Where the cable enters a pool robot it must be held and kept from kinking, 8,000 times a year. Depths count inward from the shell's outer face. The cable passes a 24 mm hole in the 3.2 mm wall, and another 24 mm hole in an inner cover whose far face is at 28.7 mm. Its core is 9 mm thick; a 14 mm jacket starts 8 mm outside the shell. The cable's 23 mm plug goes through both holes first, so everything must follow from outside. A stiff fork, 2.5 mm thick with a 17.1 mm slot, is then pushed across behind the cover, and a 6 mm wide ear clamp for a 14 mm sleeve is available. If someone hauls the flooded robot out by its cable, 255 N pulls outward. There is chlorinated water on both sides, and sun.

The same piece must grip the cable and bend with it, so it is one TPU moulding round a core pin. The TPU must be a polyether grade, as polyester grades break down in water, and stabilised against the sun.

Neither the 23 mm plug nor the 14 mm jacket passes its 9 mm bore. So the guard, and then the clamp, must be slid on the bare core before the plug is moulded on.

Outside, a 29 mm flange stops it on the shell and a tapered sleeve with three grooves runs 27 mm out over the jacket, so the cable bends gradually. A 24.2 mm land fills the wall's 24 mm hole tightly.

Inside, the body stays below 24 mm so that it follows the plug through both holes. A groove with a 17 mm neck lies just behind the cover for the fork. Under 255 N the shoulder pulls the fork against the cover. The neck sits in the fork's slot, outward of the shoulder, and carries none of this; the sleeve between clamp and shoulder does, and its 90 mm² are pressed together at 2.8 MPa.

Beyond the shoulder a sleeve 14 mm outside and 9 mm inside runs to 45 mm depth. The ear clamp squeezes it on the core. That grip is friction alone, so it needs a pull test at 255 N.

The part in CadQuery (millimetres):

```python
"""Cable guard. Its origin is on the shell's outer face, with z outward, so depths are negative. It goes in from outside, behind the plug, and a fork holds it behind the inner cover.
An ear clamp squeezes its inner sleeve on the cable."""

import cadquery as cq

WALL = 3.2
SIDE_Y = 168
BOSS_Y = 191
GUARD_R = 14.5
GUARD_Z = (-45, 27)
CABLE_HOLE = 24
GUARD_NECK = 17
FORK_T = 2.5
COVER_T = 2.5
CORE_D = 9
JACKET_D = 14
WALL_Y = SIDE_Y - WALL

FORK_Y = WALL_Y - COVER_T

ribs = [p for z in (8, 14, 20) for r in [11 - z / 16] for p in ((r, z), (r - 1, z + 0.5), (r - 1, z + 2.5), (r - 0.2, z + 3))]
r, neck, groove = CABLE_HOLE / 2, GUARD_NECK / 2, FORK_Y - BOSS_Y
shoulder = groove - FORK_T
guard = (
    cq.Workplane("XZ")
    .polyline([(CORE_D / 2, GUARD_Z[0]), (7, GUARD_Z[0]), (7, shoulder - 5.5), (r - 0.2, shoulder - 3), (r - 0.2, shoulder), (neck, shoulder), (neck, groove + 0.2),
               (r - 0.2, groove + 2), (r - 0.2, groove + 4), (neck, groove + 6), (neck, -WALL - 3), (r + 0.1, -WALL), (r + 0.1, 0), (GUARD_R, 0), (GUARD_R - 0.1, 3),
               (11, 4), *ribs, (9, GUARD_Z[1]), (JACKET_D / 2, GUARD_Z[1]), (JACKET_D / 2, 8), (CORE_D / 2, 8)])
    .close()
    .revolve(360, (0, 0, 0), (0, 1, 0))
    # the flange's outer rim, second largest circle
    .edges(cq.selectors.RadiusNthSelector(-2))
    .fillet(1)
)

result = guard
```
